- Covers the upper back of an exoskeleton, where the ceiling tether is hooked on.
- Measured up the spine from hip level, and back from the spine plate's middle plane.
- Two tether posts, 34 mm across, at 562 up, 62 to each side, end 33 back. Each takes 1,670 N in a fall, none of which may reach the cover.
- Screw heads of the tether bar, 36 to each side at 553 and 571 up, reach 26 back.
- M4 threads in the plate, 8 back, at 425 and 520 up, 105 to each side.
- Below, another cover ends at 400. In front, a shell 260 mm wide arches shut at 618 and meets this one at the middle plane.
- Slack tether straps must not snag. 30 a year.

The tether must pull on metal only, so the cover has two 35 mm holes through which the posts pass with 0.5 mm all round. Their ends stand about 2 mm proud of the skin, and the eyes seat on them, not on plastic.

The skin lies about 31 mm behind the middle plane there. With a 3 mm wall, that clears the tether bar's screw heads by some 2 mm.

Over its last 62 mm the outline arches shut with the front shell, which leaves no corner for a slack strap to catch on.

Four bosses of 13 mm reach from the spine plate to the skin and hold the M4 screws' heads deep inside. The lower edge is cut square, 0.15 mm short of the seam.

It is printed in PA12: arch, holes and bosses come in one piece, with no mould to pay for at this volume.

CAD program (build123d, mm):

```python
"""Top cover.

X runs up the spine from hip level. Z runs from the spine plate's middle plane toward the wearer, so all that lies back has a negative Z.
"""

import math
from bisect import bisect
from collections import namedtuple
from functools import cache
from itertools import accumulate
from build123d import *

SPINE_T = 16
SPINE_HALF = 112
SHELL_SEAMS = (255, 400)  # front and rear shells are parted to suit the printer
REAR_ROWS = [(172, -132, 132, -40, 30, 6, 0), (270, -132, 132, -39, 30, 6, 0), (330, -130, 130, -37, 30, 6, 0), (500, -130, 130, -33, 30, 6, 0), (618, -128, 128, -31, 30, 6, 0)]
SHELL_WALL = 3
SHELL_CROWN = 62
HANDLE_AT = 238
HANDLE_FOOT = (156, 30, 40)
HANDLE_Z = -16
EYE_AT = (562, 62)
EYE_POST = (34, 25)
CUT, KEEP = Mode.SUBTRACT, Mode.INTERSECT
X, Y, Z = Vector(1, 0, 0), Vector(0, 1, 0), Vector(0, 0, 1)


def spot(at, z=Z, x=None):
    """A place whose Z axis points along z."""
    return Plane(origin=at, z_dir=z, x_dir=x or (Z if abs(Vector(z).X) > 0.9 else X)).location


def corner(a, b, c, r):
    """Start, middle and end of the arc that rounds corner b."""
    u, v = (a - b).normalized(), (c - b).normalized()
    half = math.radians(u.get_angle(v)) / 2
    return b + u * (r / math.tan(half)), b + (u + v).normalized() * (r / math.sin(half) - r), b + v * (r / math.tan(half))


def joined(turns):
    """A face from arcs and sharp corners, with straight lines between them."""
    edges = []
    for this, after in zip(turns, turns[1:] + turns[:1]):
        if len(this) == 3:
            edges.append(Edge.make_three_point_arc(*this))
        if (after[0] - this[-1]).length > 1e-4:
            edges.append(Edge.make_line(this[-1], after[0]))
    return Face(Wire(edges))


def outline(*corners):
    """A polygon of corners (u, v) or (u, v, radius)."""
    p = [Vector(c[:2]) for c in corners]
    return joined([corner(p[k - 1], p[k], p[(k + 1) % len(p)], c[2]) if len(c) > 2 and c[2] else (p[k],) for k, c in enumerate(corners)])


def oblong(u0, u1, v0, v1, r=0):
    return outline((u0, v0, r), (u1, v0, r), (u1, v1, r), (u0, v1, r))


def prism(axis, sketch, start, end, edge=0, bevel=0, ends=(0, 1)):
    """A sketch in (y, z), (x, z) or (x, y), drawn out along X, Y or Z; edge rounds and bevel chamfers the rims at its low (0) and high (1) end."""
    plane, way = {"X": (Plane.YZ, X), "Y": (Plane.XZ, Y), "Z": (Plane.XY, Z)}[axis]
    solid = Solid.extrude(Pos(way * min(start, end)) * plane.location * sketch, way * abs(end - start))
    if edge or bevel:
        faces = solid.faces().sort_by(Axis((0, 0, 0), way))
        rims = [e for k in ends for e in faces[-k].outer_wire().edges()]
        solid = solid.fillet(edge, rims) if edge else solid.chamfer(bevel, None, rims)
    return solid


def pad(axis, sketch, start, end, mode=Mode.ADD, **rims):
    add(prism(axis, sketch, start, end, **rims), mode=mode)


def pocket(axis, sketch, start, end, **rims):
    pad(axis, sketch, start, end, CUT, **rims)


def lathed(profile):
    """A solid of revolution about Z from corners (radius, z)."""
    return Solid.revolve(Plane.XZ.location * outline(*profile), 360, Axis.Z)


def holes(spots, profile, frame=Location()):
    with Locations(*(frame * s for s in spots)):
        add(lathed([(0, profile[0][1]), *profile] + [(0, profile[-1][1])] * bool(profile[-1][0])), mode=CUT)


def bosses(spots, d, start, end, frame=Location(), within=None):
    posts = [frame * s * Pos(0, 0, start) * Solid.make_cylinder(d / 2, end - start) for s in spots]
    add([p & within for p in posts] if within else posts)


CLEARANCE = {2.2: 2.7, 3: 3.4, 4: 4.5, 4.2: 4.8, 5: 5.5, 6: 6.6, 8: 9}
HEAD = {3: 5.5, 4: 7, 5: 8.5, 6: 10, 8: 13}
Screws = namedtuple("Screws", "kind d length grip spots")  # spots lie under the heads; grip: from there to the piece with the thread


def clear(screws, sink=0, frame=Location()):
    """Clearance holes, countersunk or with a counterbore of depth sink."""
    r, head = CLEARANCE[screws.d] / 2, {"cap": HEAD.get(screws.d, 0) / 2 + 0.5, "button": screws.d + 0.25, "sunk": 1.12 * screws.d}.get(screws.kind)
    top = [(head, 0), (r, r - head)] if screws.kind == "sunk" else [(head, sink), (head, 0), (r, 0)] if sink else [(r, 0)]
    holes(screws.spots, [*top, (r, -screws.grip)], frame)


def section(x, y0, y1, z0, z1, n, mid, slope, side):
    """The outline across X at x: y0 to y1 wide at height mid, z0 to z1 high. n: 2 an ellipse, 3 full, 6 nearly square; (above, below) if they differ. Both halves lean in from mid by slope, the draft."""
    y, half, edges = (y0 + y1) / 2, (y1 - y0) / 2, []
    for high, power in zip((z1 - mid, z0 - mid), n if isinstance(n, tuple) else (n, n)):
        if abs(high) < 1e-6:
            edges.append(Edge.make_line((x, y1, mid), (x, y0, mid)))
            continue
        lean = min(slope * abs(high), 0.6 * half)
        turns = [k * math.pi / 400 for k in range(401)]
        rise = [abs(math.sin(t)) ** (2 / power) if 0 < k < 400 else 0 for k, t in enumerate(turns)]
        fine = [Vector(x, y + (half - lean * r) * math.copysign(abs(math.cos(t)) ** (2 / power), math.cos(t)), mid + high * r) for t, r in zip(turns, rise)]
        run = [0, *accumulate((b - a).length for a, b in zip(fine, fine[1:]))]
        spots = [(bisect(run, s := run[-1] * k / 12) - 1, s) for k in range(1, 12)]
        points = [fine[0], *(fine[i] + (fine[i + 1] - fine[i]) * ((s - run[i]) / (run[i + 1] - run[i])) for i, s in spots), fine[-1]]
        ways = [Vector(0, -lean, way * high).normalized() * (run[-1] / 12) for way in (1, -1)]
        edges.append(Edge.make_spline(points, ways, parameters=list(range(13)), scale=False))
    return Wire([edges[side < 0], Edge.make_line((x, y0, mid), (x, y1, mid))] if side else edges)


def rounded(s, depth, how):
    """Rows that close the end s over depth: a "dome", a barrel about "y" or "z" (which narrows at its tip, for draft), or "flat" with an edge of that radius."""
    x, y0, y1, z0, z1, n, mid = s
    y, out = (y0 + y1) / 2, []
    for f in (0.12, 0.2, 0.3, 0.4, 0.5, 0.6, 0.7, 0.8, 0.87, 0.93, 0.97, 0.99, 1):
        fy, fz = {"dome": (f, f), "y": (1, f), "z": (f, 1 - (1 - f) ** 4 * 1.3), "flat": (1, 1)}[how]
        edge = abs(depth) * (1 - f) * (how == "flat")
        out.append((x + depth * (1 - math.sqrt(1 - f * f)), y + (y0 - y) * fy + edge, y + (y1 - y) * fy - edge, mid + (z0 - mid) * fz + edge, mid + (z1 - mid) * fz - edge, n, mid))
    return out


def even(rows):
    """Rows at even steps, on curves that pass through the given ones and never overshoot them: a loft through uneven sections bulges."""
    flat = [(*r[:5], *(r[5] if isinstance(r[5], tuple) else (r[5], r[5])), r[6]) for r in rows]
    steps = [math.hypot(b[0] - a[0], max(abs(v - u) for u, v in zip(a[1:5], b[1:5]))) for a, b in zip(flat, flat[1:])]
    rates = [[(v - u) / h for u, v in zip(a, b)] for a, b, h in zip(flat, flat[1:], steps)]
    slopes = [rates[0], *([2 * p * q / (p + q) if p * q > 0 else 0 for p, q in zip(a, b)] for a, b in zip(rates, rates[1:])), rates[-1]]
    out, count = [], min(max(round(sum(steps) / 15), 20), 40)
    for i in range(count):
        s, k = i * sum(steps) / (count - 1), 0
        while k < len(steps) - 1 and s > steps[k]:
            s, k = s - steps[k], k + 1
        t, h = s / steps[k], steps[k]
        r = [(1 + 2 * t) * (1 - t) ** 2 * a + t * (1 - t) ** 2 * h * p + t * t * (3 - 2 * t) * b + t * t * (t - 1) * h * q for a, b, p, q in zip(flat[k], flat[k + 1], slopes[k], slopes[k + 1])]
        out.append((*r[:5], (r[5], r[6]), r[7]))
    return out


def laid(rows, wall, start, end, past):
    rows = [(*r[:5], r[5] if len(r) > 5 else 2.5, r[6] if len(r) > 6 else (r[3] + r[4]) / 2) for r in rows]
    if wall:
        slope = lambda k, i: (rows[min(k + 1, len(rows) - 1)][i] - rows[max(k - 1, 0)][i]) / (rows[min(k + 1, len(rows) - 1)][0] - rows[max(k - 1, 0)][0])
        rows = [(r[0], *(r[i] + wall * math.hypot(1, slope(k, i)) * (1 if i % 2 else -1) for i in range(1, 5)), *r[5:]) for k, r in enumerate(rows)]
    for way, how in ((1, start), (-1, end)):
        first, rest = (rows[0], rows[1:]) if way > 0 else (rows[-1], rows[-2::-1])
        first = (first[0] + way * (wall if how else -past * bool(wall)), *first[1:])
        rows = ((rounded(first, way * max(how[0] - wall, 1), how[1]) if how else [first]) + rest)[::way]
    return even(rows)


def body(rows, wall=0.0, start=None, end=None, side=0, past=1.0, draft=1.5, at=Plane.XY):
    """A smooth solid along X through rows (x, y0, y1, z0, z1, n, mid); n and mid may be left off; mid = z0 (a flat bottom) is for solid bodies with square or dome ends only.
    start, end: (depth, "dome", "y", "z" or "flat") closes that end inside the first or last x, round or with an edge radius, and the next row lies further in than depth; None cuts it square and leaves it open.
    With wall: the room inside, which runs past an open end. side: 1 or -1 gives only what lies above or below mid; a room then reaches 1 past it, so that a half shell is the one less the other. at: where X, Y and Z lie."""
    rows = [(*r[:6], r[6] - side * bool(wall)) for r in laid(rows, wall, start, end, past)]
    near = [(rows[max(k - 1, 0)], rows[min(k + 1, len(rows) - 1)]) for k in range(len(rows))]
    steep = [min(math.hypot(1, max(abs(b[1] - a[1]), abs(b[2] - a[2])) / (b[0] - a[0])), 4) for a, b in near]
    return Solid.make_loft([at * section(*r, math.tan(math.radians(draft)) * s, side) for r, s in zip(rows, steep)])


REAR_SCREWS = Screws("button", 4, 12, 4, [spot((x, y, -SPINE_T / 2 - 4), -Z) for x in (200, 375, 425, 520) for y in (-105, 105)])
EYES = [spot((EYE_AT[0], a * EYE_AT[1], -SPINE_T / 2 - EYE_POST[1]), -Z) for a in (-1, 1)]


def handle_ways():
    length, height, depth = HANDLE_FOOT
    for side in (-1, 1):
        pocket("Y", oblong(HANDLE_AT - length / 2 - 1, HANDLE_AT + length / 2 + 1, HANDLE_Z - 14, HANDLE_Z + depth - 12, 6), side * (SPINE_HALF - 1), side * 170)


@cache
def rear_shell():
    ends = dict(end=(SHELL_CROWN, "z"), side=-1)
    skin = body(REAR_ROWS, SHELL_WALL / 2, **ends)
    with BuildPart() as part:
        add(body(REAR_ROWS, **ends))
        add(body(REAR_ROWS, SHELL_WALL, **ends), mode=CUT)
        bosses(REAR_SCREWS.spots, 13, -REAR_SCREWS.grip, 50, within=skin)
        clear(REAR_SCREWS, 50)
        holes(EYES, [(EYE_POST[0] / 2 + 0.5, 10), (EYE_POST[0] / 2 + 0.5, -10)])
        handle_ways()
    return part.part


shell = rear_shell()
x0 = SHELL_SEAMS[1]
x1 = 700

with BuildPart() as part:
    add(shell)
    pad("X", oblong(-200, 200, -100, 100), x0 + 0.15, x1 - 0.15, KEEP)

result = part.part
```
